Glued motor magnets drift toward each other before the glue sets. One of these parts at each end of the row keeps them evenly spaced.

Heights are from the plane of the magnets' ends, positive along the magnets.

- Thirty magnets on a 12 degree pitch, each 10.4 degrees wide, from radius 50.5 to 53.45, 33 long.
- They are glued in a steel ring with a bore of radius 53.5.
- At one end the ring has a ledge at -1.5, reaching in to radius 52.5; this part rests on it and sets the magnets' height.
- The standing core inside has radius 50, and nothing may come nearer to it than the magnets do.
- Spacing within about 0.1.
- It stays in the motor, at about 85 C, turning at up to 520 rpm.
- 12,000 a year, the same part for both ends.

Thirty equal fingers at 12,000 a year are a moulding job. Glass-filled PA6 holds its size at 85 C and takes glue. As plastic, it doesn't short the field between neighbouring magnets.

The gap between two magnets is 1.6 degrees, or 1.42 where the fingers begin at radius 51. Fingers 1.3 wide leave 0.12 of play, which holds the pitch and still lets the magnets slide in. Each finger is 3 long, and its last 1 tapers by 0.3 a side to find the gap.

The back is a ring 1.5 thick, which fills the height between ledge and magnets. It runs from radius 50.9 to 53.4. That is 0.4 behind the magnets' faces, so it never narrows the air gap, and 0.1 inside the steel ring for glue. A small chamfer clears the corner at the ledge.

The fingers stand on one side only, so the mould opens straight.

The part in CadQuery (millimetres):

```python
"""Magnet comb. The magnets' ends bear on z = 0, and the fingers stand between them, one along +x."""

import cadquery as cq

POLES = 30
STATOR_R = 50
AIR_GAP = 0.5
MAGNET_T = 3
COMB_R, COMB_T, COMB_PLAY, FINGER_W, FINGER_H = 50.9, 1.5, 0.1, 1.3, 3  # a comb at each end holds the magnets on pitch, within 0.1
IRON_IN_R = STATOR_R + AIR_GAP + MAGNET_T

outer, half, edge = IRON_IN_R - COMB_PLAY, FINGER_W / 2, 0.3
finger = [(-half, 0), (half, 0), (half, FINGER_H - 1), (half - edge, FINGER_H), (edge - half, FINGER_H), (-half, FINGER_H - 1)]
tooth = cq.Workplane("YZ").polyline(finger).close().extrude(outer - COMB_R - 0.2)
teeth = (
    cq.Workplane("XY")
    .polarArray(COMB_R + 0.1, 0, 360, POLES)
    .eachpoint(lambda loc: tooth.val().moved(loc))
)
comb = (
    cq.Workplane("XZ")
    .polyline([(COMB_R, 0), (COMB_R, -COMB_T), (outer - edge, -COMB_T), (outer, edge - COMB_T), (outer, 0)])
    .close()
    .revolve(360, (0, 0, 0), (0, 1, 0))
    .union(teeth)
)

result = comb
```
